Under the deck of a tape drive a lever swings 29.5 degrees to push a tape guide's sled into place. From its pivot, the sled's 3.7 mm keel moves from 99 mm away when threaded to 115 mm when home, with a 2 mm drive pin 7.8 mm beside it; the lever works between the two. A cam pushes a follower pin 16 mm from the pivot to bring the lever home, against its own spring, which hooks on 13.5 mm to the side and pulls 9 to 14 N. A pin at 82 mm drives a second lever with up to 3 N, and a nylon glide with a 2.1 mm peg at 70 mm runs on the deck. The pivot is itself a pin, riveted into the lever and turning in a bush of the deck; it and the pin at 82 mm have 2.2 mm tails, the follower pin a 3 mm one. On its way home the lever's edge also pushes back the slide of a pinch roller, by a tab 19.5 to 24.5 mm to the side of the pivot, against up to 5.5 N. When threaded it must let go of that tab, whose face then stands 2.4 mm from the pivot's level, toward the cam. There is 2.5 mm of height between the deck and that second lever, and 20,000 are needed yearly.

The lever is long, flat and lightly loaded, and has only 2.5 mm of height. A blank of 1.2 mm galvanised steel suits that; a plastic one would need ribs for which there is no room. It is blanked and pierced in one stroke, so holes and edges keep their relation, then tumbled, because its edges slide on other parts.

The body is 9 mm wide as far as the 82 mm pin. Near the pivot it bows away from the pinch slide's tab, and clears it by 0.6 mm when threaded. The second lever's 3 N at the pin gives 3 x 82 = 246 N·mm at the pivot. With the lever home, the pinch slide adds 5.5 x 24.5 = 135 N·mm and the lever's own spring, whose hook has then swung out to 14.4 mm, 14 x 14.4 = 202 N·mm, all the same way. With the 2.2 mm hole taken off, these 583 N·mm give about 37 MPa. Such sheet yields at 140 MPa or more, which leaves ample room for the sled's drag.

Beyond that pin it narrows to a finger 3.6 mm wide, which fits between keel and drive pin. One finger can thus push the sled both ways. It ends 117 mm from the pivot, just past the sled's home position.

A short branch carries the follower pin and a tab the spring. A lever this long and thin would tip, so the glide has its own 2.0 mm hole at 70 mm.

CAD program (CadQuery, mm):

```python
"""Left arm. The cam swings it; it works the left sled, the right arm (the second lever) and the pinch slide.

Drawn threaded, at its place in the drive: pivot at x 63.5, y 137, underside at z 4.15, with the deck above.
"""

from math import asin, atan2, cos, degrees, radians, sin
import cadquery as cq

SIDES = (-1, 1)
DECK_T = 1.2
DECK_BACK = 145
ARM_Z = {-1: 4.15, 1: 2.7}
ARM_T = {-1: 1.2, 1: 1.0}
SHOE_R = 70
DRUM = (-9, 106)
TRACK_R = 57
TRACK_OFFSET = 26.5
TRACK_Y = 102
TRACK_END = 23
PIVOTS = {-1: cq.Vector(63.5, 137), 1: cq.Vector(-55, 104)}
ARM_SWING = {-1: 29.5, 1: 45}
FINGER_W = {-1: 3.6, 1: 4.3}
FOLLOWER_ARM = 16
PUSH_R = 82
KEEL_D = 3.6
SPRINGS = {"Loader": (64.7, 10.2, 50.3, 101.3, 0.6, 6.6, 37, 33.6), "Left loader": (-63, 11.2, 50.3, 128, 0.5, 6, 52, 36.5),
           "Left arm": (50, 4, 145, 190, 0.55, 3.9, 42, 29.3), "Right arm": (-65, 4, 100, 30, 0.55, 3.9, 66, 42.5),
           "Pinch": (28.7, 9.6, 117, DECK_BACK + DECK_T, 0.4, 3.8, 28, 18),
           "Cleaner": (6, 13.3, 137, DECK_BACK + DECK_T, 0.25, 3, 10, 7.7)}


def polar(r, angle, about):
    return about + cq.Vector(r * cos(radians(angle)), r * sin(radians(angle)))


def on_track(side, angle=TRACK_END, r=TRACK_R):
    """A point of the left (-1) or right (1) sled's arc."""
    return cq.Vector(DRUM[0] + side * (r * cos(radians(angle)) - TRACK_OFFSET), TRACK_Y + r * sin(radians(angle)))


SLEDS = {s: on_track(s) for s in SIDES}
REACH = {s: SLEDS[s] - PIVOTS[s] for s in SIDES}  # each arm's finger lies against its sled's keel
ARM_AT = {s: degrees(atan2(REACH[s].y, REACH[s].x) - s * asin((KEEL_D + FINGER_W[s]) / 2 / REACH[s].Length)) for s in SIDES}
FOLLOWER = polar(FOLLOWER_ARM, -90 - ARM_SWING[-1] / 2, PIVOTS[-1])
PUSHER = polar(PUSH_R, ARM_AT[-1], PIVOTS[-1])
SHOE = polar(SHOE_R, ARM_AT[-1], PIVOTS[-1])


def at_z(z):
    return cq.Workplane("XY", origin=(0, 0, z))


def rect(u0, u1, v0, v1, r):
    return (
        at_z(ARM_Z[-1])
        .center((u0 + u1) / 2, (v0 + v1) / 2)
        .rect(u1 - u0, v1 - v0)
        .extrude(ARM_T[-1])
        .edges("|Z")
        .fillet(r)
    )


def holes(d, *centres):
    return at_z(ARM_Z[-1]).pushPoints(centres).circle(d / 2).extrude(ARM_T[-1])


def slot(w, *points):
    body = at_z(ARM_Z[-1])
    for a, b in zip(points, points[1:]):
        run, middle = b - a, (a + b) * 0.5
        link = (
            at_z(ARM_Z[-1])
            .center(middle.x, middle.y)
            .slot2D(run.Length + w, w, degrees(atan2(run.y, run.x)))
            .extrude(ARM_T[-1])
        )
        body = body.union(link) if body.solids().size() else link
    return body


(x, _, hook, *_), pivot, along = SPRINGS["Left arm"], PIVOTS[-1], ARM_AT[-1]
arm = (
    slot(7.4, pivot, pivot + cq.Vector(-2.6, -6), FOLLOWER)
    .union(slot(9, pivot, polar(31, 172, pivot), SHOE, PUSHER))
    .union(slot(FINGER_W[-1], PUSHER, polar(115.5, along, pivot)))
    .union(rect(x - 2.8, x + 2.8, hook - 6, hook, 0.8))
    .cut(holes(3, FOLLOWER))
    .cut(holes(2.2, pivot, PUSHER))
    .cut(holes(2, SHOE))
    .cut(holes(1.5, (x, hook - 2.6)))
)

result = arm
```
